- Top plate of a robot's short upper arm. It takes the turning effort from the shoulder shaft: 3.5 N m at stall.
- Datum: shoulder axis at x 0, y 0; x runs to the elbow axis at x 90.
- Shaft: 8 mm. Its hub, 25 mm across, sits under the plate with four M3 threads on an 18 mm circle.
- Above: a fixed plate 2 mm away, and round the shaft a bearing flange, 18 mm across, only 0.9 mm away.
- Below: two 6 mm webs centred on y ±17, with 14 mm tabs at x -12 and 10 and screws at x 26.
- A housing at the elbow is screwed from above at x 50, y 30 on one arm and y -30 on the other. Its rim begins at x 95.3.
- Beyond x 66 the turning parts of the forearm need everything outside y ±30.
- One design for both arms; 40 a year.

The plate turns under a bearing flange with 0.9 mm to spare, so no screw head may stand proud: a plain M3 button head is 1.65 mm high. All heads are therefore sunk, and that needs some thickness. 6 mm plywood, laser cut and then countersunk, has it.

Each hub screw carries 3.5/(4 x 0.009) = 97 N. Below its 1.7 mm countersink 4.3 mm of wood remains, which bears 97/(3 x 4.3) = 7.5 MPa.

The outline follows the neighbours. It is 72 mm wide from x 25 to 58, to reach the housing's screw at y 30. It then narrows to 48 mm, inside the forearm's turning parts, and stops at x 95, just short of the rim.

Both sides are alike, with a screw hole at y 30 and at y -30, so the same plate fits either arm. One of the two holes stays empty.

The part in CadQuery (millimetres):

```python
"""Link top. The shaft's hub hangs under it; all screws are sunk, as they pass under the shoulder plate."""

import cadquery as cq

T = 6  # set to the measured thickness of each batch
PLAY = 0.2
EDGE_HOLE = 2.4
M3_HOLE = 3.4
EDGE_SINK = 4
M3_SINK = 6.8
HUB_PCD = 18
SHAFT_D = 8
ELBOW_X = 90
LINK_EDGE = [(-30, 33), (-12, 33), (-4, 29), (16, 29), (25, 36), (58, 36), (66, 24), (ELBOW_X + 5, 24)]
LINK_WEB_Y = 17
LINK_SEAM = ((-12, 10), 14, (26,))  # tabs, length, screws: places along the line where two plates meet
NOSE_SCREW = (50, 30)

tabs, length, screws = LINK_SEAM
LINK_SLOTS = [(x, side * LINK_WEB_Y) for side in (-1, 1) for x in tabs]
LINK_SCREWS = [(x, side * y) for x, y in ((screws[0], LINK_WEB_Y), NOSE_SCREW) for side in (-1, 1)]

link_blank = (
    cq.Workplane("XY")
    .polyline([(x, -y) for x, y in LINK_EDGE] + LINK_EDGE[::-1])
    .close()
    .extrude(T)
    .edges("|Z and (not <X)")
    .fillet(2)
    .edges("|Z and <X")
    .fillet(5)
)

plate = (
    link_blank.faces(">Z")
    .workplane(origin=(0, 0, 0))
    .hole(SHAFT_D + PLAY)
    # Slots for the tabs of the webs
    .pushPoints(LINK_SLOTS)
    .rect(length + PLAY, T + PLAY)
    .cutThruAll()
    # Countersinks of 90 degrees in the top face
    .polarArray(HUB_PCD / 2, 45, 360, 4)
    .cskHole(M3_HOLE, M3_SINK, 90)
    .pushPoints(LINK_SCREWS)
    .cskHole(EDGE_HOLE, EDGE_SINK, 90)
)

result = plate
```
